Two places on a spring-charging lever need a roller: 4,000 a year.

One roller runs on a hardened cam 8 wide, under up to 2 kN. The other bears on the flat end, 15 in diameter, of a spring's push rod, under up to 1.3 kN. Both tracks are laid out for a rolling diameter of 16.

The lever has two cheeks, 17 apart, with a hardened 8 mm pin between them. A drawn-cup needle bearing, 8 x 12 x 10, goes between pin and roller; it needs a tight seat, as its thin cup takes its shape from the bore. The roller must not jam between the cheeks or wander along the pin. Greased; the cam turns about 11 times a minute.

Bearing and track fix the bore and the outside, which leaves a wall of only 2 mm. It must not dent under a narrow cam, so the roller is 42CrMo4, hardened to 52 HRC.

- The bore is 11.98, ground after hardening, so the needle cup is pressed in and stays round.
- The outside is ground to 16 as well, to run true to the bore.
- Length 16.6 between cheeks 17 apart leaves 0.2 on each side. The cheeks themselves keep the roller in place, so it needs no washers or clips.
- It is longer than the 10 mm bearing and covers the full width of both the cam and the push rod's end.
- The ends are chamfered 0.4 outside.

It is turned from bar with grinding stock left on, and one design serves both places.

The model, in FreeCAD:

```python
"""Cam roller. On a needle bearing; one runs on the cam, one on the flat end of the spring's push rod."""

import FreeCAD as App
import Part
from FreeCAD import Vector

GRIP = 0.02  # the bore under the needle bearing's cup, which is pressed into it
DRIVE_GAP = 17
ROLLER_D = 16
NEEDLE_D = 12

edge = 0.4
half = DRIVE_GAP / 2 - 0.2

roller = Part.makeCylinder(ROLLER_D / 2, 2 * half, Vector(0, 0, -half))
rims = [e for e in roller.Edges if isinstance(e.Curve, Part.Circle)]
roller = roller.makeChamfer(edge, rims)

bore = Part.makeCylinder((NEEDLE_D - GRIP) / 2, 2 * half, Vector(0, 0, -half))

result = roller.cut(bore)
Part.show(result)
```
